The rear of our cart has a 2 mm steel skirt with a slot near its bottom, and the band below that slot is too weak against kicks. Please stiffen it from inside.

Take the skirt's inner rear face as y = 0, the cart's middle as x = 0 and the skirt's lower edge as z = 0. The inner side faces are at x = ±293, each up to 1 mm out because the skirt is rolled; the inside corners are R48. The slot is 12 high. It starts at z = 26, crosses the rear and runs forward to y = 178 on both sides. Webs 7 wide bridge it at x = ±80 and ±240. The longest stretch without a web, round each corner, is about 208.

Allow for a 500 N kick anywhere on the band. A laser looks out through the slot, so stay below it, and don't hang under the skirt. You have 20 mm inward. Indoor use, 200 a year.

The band is a strip 26 high and 2 thick. A 500 N kick bends the 208 stretch most when it lands a third of the way along: with the ends held, that gives 4 × 500 × 208 / 27 = 15,400 N mm. The strip alone has a section modulus of 17.3 mm³ and would see 890 MPa.

An 8 x 8 bar of S235 has 85 mm³, so 181 MPa even if the strip helps nothing. A 6 x 6 bar has 36 mm³ and would yield at 428 MPa.

That serves the corners, but not the rear, where only the webs hold the band. Each is a strip 7 wide, 2 thick and 12 high. A kick on one gives at least 500 × 12 / 2 = 3,000 N mm on 4.7 mm³, or 640 MPa, and bends it for good. Without the webs an 8 x 8 bar spans 576 from leg to leg. A kick in the middle then gives 500 × 576 / 4 = 72,000 N mm, less the 31,000 that the legs take up at the corners: 41,000 N mm, or 480 MPa, twice its yield. So the bar is 12 x 12, with 288 mm³: that holds at 140 MPa without the webs, and still ends 14 below the slot. It doesn't spare the webs: alone it bows about 2 mm, and they yield at about 0.03, so a hard kick can still leave them bent. The bar then holds the band.

One bar, bent to a U, follows the rear and both corners, so no joint falls in the unsupported corner stretch. The centre-line radius is 41.9. The bar lies 0.1 from the rear face and 1 mm from each side, which takes up the rolled skirt's scatter; the weld bridges the gap. Its legs run to y = 233, 55 past the slot's ends, where they can be welded to full-height skirt. At 12 high it stays well below the laser's slot.

CAD program (build123d, mm):

```python
"""Rear rim. The origin is the cart's middle, at half the bar's height: the skirt's inner rear face lies at y = -383, its lower edge at z = -6."""

from build123d import *

WELD_GAP = 0.2
FIT_UP = 1
LENGTH, WIDTH, CORNER = 770, 590, 50
SKIN = 2
END = LENGTH / 2
RIM_BAR = 12  # holds the band even where the skirt's webs give way
REAR_RIM_TO = -150
RIM_INSET = SKIN + WELD_GAP / 2 + RIM_BAR / 2  # of the bar's middle, from the skirt's outside
RIM_X = WIDTH / 2 - SKIN - FIT_UP - RIM_BAR / 2  # of the rear bar's legs

x, y = RIM_X, RIM_INSET - END
with BuildPart() as rim:
    with BuildSketch():
        with BuildLine():
            FilletPolyline((-x, REAR_RIM_TO), (-x, y), (x, y), (x, REAR_RIM_TO), radius=CORNER - RIM_INSET)
        trace(line_width=RIM_BAR)
    extrude(amount=RIM_BAR / 2, both=True)

result = rim.part
```
